- Protects a drone's nose camera in a pocket. It slides on from the front by hand and comes off at 5 to 12 N. The lens should stay visible.
- Datum: the ground under the aircraft's middle; y aft, z up.
- Cheeks: inner faces x ±11.9. Their rails reach in to x ±10.8, about 1 thick, at z 25.8, from y −58 to −48.5. The cheeks end at y −48.4; behind them it is free to x ±13.
- Upper shell: a notch with 2.5 corners, at its foot 23.6 wide with its rear edge at y −47. Its walls lean outward by 0.6°, so at the surface, near z 48, it is 24 wide and ends at y −46.8. Behind it, free below z 46.9 out to x ±8.5, and below z 44.7 further out.
- Camera fork: arms out to x ±11.2, radius 5.6 round y −55, z 36.5, running aft. It floats; keep 0.5 clear.
- Camera face: y −63.1, 12 x 10.6 round z 36.5; hold it level.
- Foremost point: y −75.
- 500,000 a year.

A visible lens and springy catches point to polycarbonate, injection moulded with a wall of 1.05 mm. The hood fills the shell's notch with a few tenths of a millimetre of play at the sides and 0.05 mm at the rear, where it stops on the shell, and two ribs run on under the shell so that the top can't lift.

The fork floats, so each side has a window that clears its arm by 0.8 mm. Between this window and the slot for the rail a finger about 13 mm long is left. It carries, 10.6 mm from its root, a nub that clicks in 0.7 mm behind the cheek. Bending it that far strains it by 1.5 x 1.05 x 0.7 / 10.6² = 1 %. With a 55° holding face I expect about 8 N to pull the cover off, to be tested.

Two ribs inside the nose stop 0.15 mm short of the camera's face, above and below the lens, and keep it level. Side cores form windows, slots and nubs.

The part in build123d (millimetres):

```python
"""Camera cover."""

import math
from build123d import *

DRAFT = 1
SIDE = 17.3
NOTCH_W, NOTCH_Y, NOTCH_R = 23.6, -47, 2.5
PLAY = 0.15
TILT_Y = -55
TILT_Z = 36.5
CAMERA_W = 18.4
CAMERA_H = 15.4
CAMERA_FRONT = [(0, CAMERA_W, CAMERA_H), (4, 18, 14.9), (7.2, 16.6, 13.4)]  # distance from the tilt axis, width, height
BEZEL_T = 0.9
ARM_R = 5.6
COVER = [(-45.3, 11.68, 21.8, 48.5), (-50, 11.62, 22, 48.4), (-55, 11.55, 22.4, 48.2), (-61, 11.4, 24.4, 46.9), (-65.5, 10.9, 27.6, 44.8), (-70, 7.6, 31.6, 40.8)]
COVER_NOSE, COVER_BOW = -69.8, 50
COVER_T, COVER_R, HOOD_Y, ARM_ROOM = 1.05, 3.2, NOTCH_Y + PLAY, 0.8  # the hood's rear edge stops on the upper shell
TONGUE_X, TONGUE_Z, TONGUE_L = 7.8, 46.8, 1.5  # two ribs of the hood run on under the upper shell
CRADLE_W, CRADLE_Z = 9, 4.6  # two ribs in the nose hold the camera level by its bezel
RAIL_Z = 25.8
RAIL_T = 0.9
RAIL_PLAY = 0.1
CHEEK_FACE = 11.9
CATCH_Y = -48.4
NUB, NUB_Z, NUB_H, NUB_HOLD, NUB_LEAD = 0.7, 28.2, 2, 55, 28  # past the cheek; angles of the holding face and the lead-in
NUB_Y = CATCH_Y + NUB / math.tan(math.radians(NUB_HOLD))
FINGER_ROOT = -58.5


def level(z):
    return Plane.XY.offset(z)


def across(y):
    """The plane at y, with x and z as its axes."""
    return Plane.XZ.offset(-y)


def between(rows, parts):
    """The rows with smooth steps between them, so that a loft doesn't bulge."""
    rates = [[(v - u) / (b[0] - a[0]) for u, v in zip(a, b)] for a, b in zip(rows, rows[1:])]
    slopes = [rates[0], *([2 * p * q / (p + q) if p * q > 0 else 0 for p, q in zip(a, b)] for a, b in zip(rates, rates[1:])), rates[-1]]
    return [[(1 + 2 * t) * (1 - t) ** 2 * u + t * t * (3 - 2 * t) * v + (b[0] - a[0]) * t * (1 - t) * ((1 - t) * m - t * n) for u, v, m, n in zip(a, b, p, q)]
            for a, b, p, q in zip(rows, rows[1:], slopes, slopes[1:]) for t in (k / parts for k in range(parts))] + [rows[-1]]


def pads(width, length, radius, places, z0, z1, taper=DRAFT):
    """Rounded blocks, or round posts if length is None, that narrow from z0 toward z1."""
    with BuildPart() as part:
        with BuildSketch(level(z0)):
            with Locations(*places):
                Circle(width / 2) if length is None else RectangleRounded(width, length, radius) if radius else Rectangle(width, length)
        extrude(amount=z1 - z0, taper=taper)
    return part.part


def rail_outline(play, rear):
    """A cheek's rail from the side, with a pointed nose; with play, the cover's slot for it."""
    half = lambda y: RAIL_T / 2 + play + (y - FINGER_ROOT) * math.tan(math.radians(0.6))
    steps = [(FINGER_ROOT, half(FINGER_ROOT))] if play else [(FINGER_ROOT + 0.4, 0.3), (FINGER_ROOT + 1, half(FINGER_ROOT + 1))]
    return [(y, RAIL_Z + s * h) for s in (1, -1) for y, h in [*steps, (rear, half(rear))][::-s]]


def cover_hull(wall):
    rows = between(COVER, 2)
    near = [(rows[max(k - 1, 0)], rows[min(k + 1, len(rows) - 1)]) for k in range(len(rows))]
    with BuildPart() as hull:
        for (y, half, low, high), (a, b) in zip(rows, near):
            side, top = (wall * math.hypot(1, (a[i] - b[i]) / (a[0] - b[0])) for i in (1, 3))
            with BuildSketch(across(y)):
                with Locations((0, (low + high) / 2)):
                    RectangleRounded(2 * (half - side), high - low - 2 * top, COVER_R - wall)
        loft()
        with Locations((0, COVER_NOSE + COVER_BOW, TILT_Z)):
            Sphere(COVER_BOW - wall, mode=Mode.INTERSECT)
    return hull.part


def hood_plan(inset):
    """The upper shell's notch, as the cover's hood fills it."""
    return pads(NOTCH_W - 2 * inset, 30, NOTCH_R - inset, [(0, HOOD_Y - inset - 15)], TILT_Z, 70, 0)


rear, tip, root = COVER[0][0], CHEEK_FACE + NUB, COVER[0][1] - 0.3
run = lambda angle: (tip - root) / math.tan(math.radians(angle))
with BuildPart() as room:
    add(cover_hull(COVER_T))
    with BuildSketch(across(rear)):
        with Locations(*[(s * TONGUE_X, TONGUE_Z - COVER_T) for s in (1, -1)]):
            Rectangle(COVER_T, 4, align=(Align.CENTER, Align.MIN))
    extrude(amount=20, taper=-0.6, mode=Mode.SUBTRACT)
    with BuildSketch(across(TILT_Y - CAMERA_FRONT[-1][0] - BEZEL_T - PLAY)):
        with Locations(*[(0, TILT_Z + s * CRADLE_Z) for s in (1, -1)]):
            Rectangle(CRADLE_W, COVER_T)
    extrude(amount=8, taper=-0.6, mode=Mode.SUBTRACT)
with BuildPart() as behind:
    add(pads(2 * NOTCH_W, 10, 0, [(0, NOTCH_Y)], TILT_Z, 50, 0))
    add(hood_plan(0), mode=Mode.SUBTRACT)
with BuildPart() as cover:
    add(cover_hull(0))
    add([room.part, behind.part], mode=Mode.SUBTRACT)
    with BuildSketch(across(HOOD_Y - 0.5)):
        with Locations(*[(s * TONGUE_X, TONGUE_Z - COVER_T / 2) for s in (1, -1)]):
            Rectangle(COVER_T, COVER_T)
    extrude(amount=-TONGUE_L - 0.5)
    chamfer(cover.edges(Select.LAST).group_by(Axis.Y)[-1].group_by(Axis.Z)[-1], 0.4)
    with BuildSketch(Plane.YZ):  # the sides clear the yoke's arms; under each arm a springy finger runs on the rail
        with Locations((TILT_Y, TILT_Z)):
            Circle(ARM_R + ARM_ROOM)
            Trapezoid(2 * (ARM_R + ARM_ROOM) + 0.5, 10, 88.5, rotation=90, align=(Align.CENTER, Align.MAX))
        Polygon(*rail_outline(RAIL_PLAY, rear + 1), align=None)
    extrude(amount=SIDE, both=True, mode=Mode.SUBTRACT)
    with BuildSketch(level(NUB_Z - NUB_H / 2)):  # nubs that click in behind the cheeks
        Polygon((root, NUB_Y - run(NUB_HOLD)), (tip, NUB_Y), (root, NUB_Y + run(NUB_LEAD)), align=None)
        mirror(about=Plane.YZ)
    extrude(amount=NUB_H)

result = cover.part
```
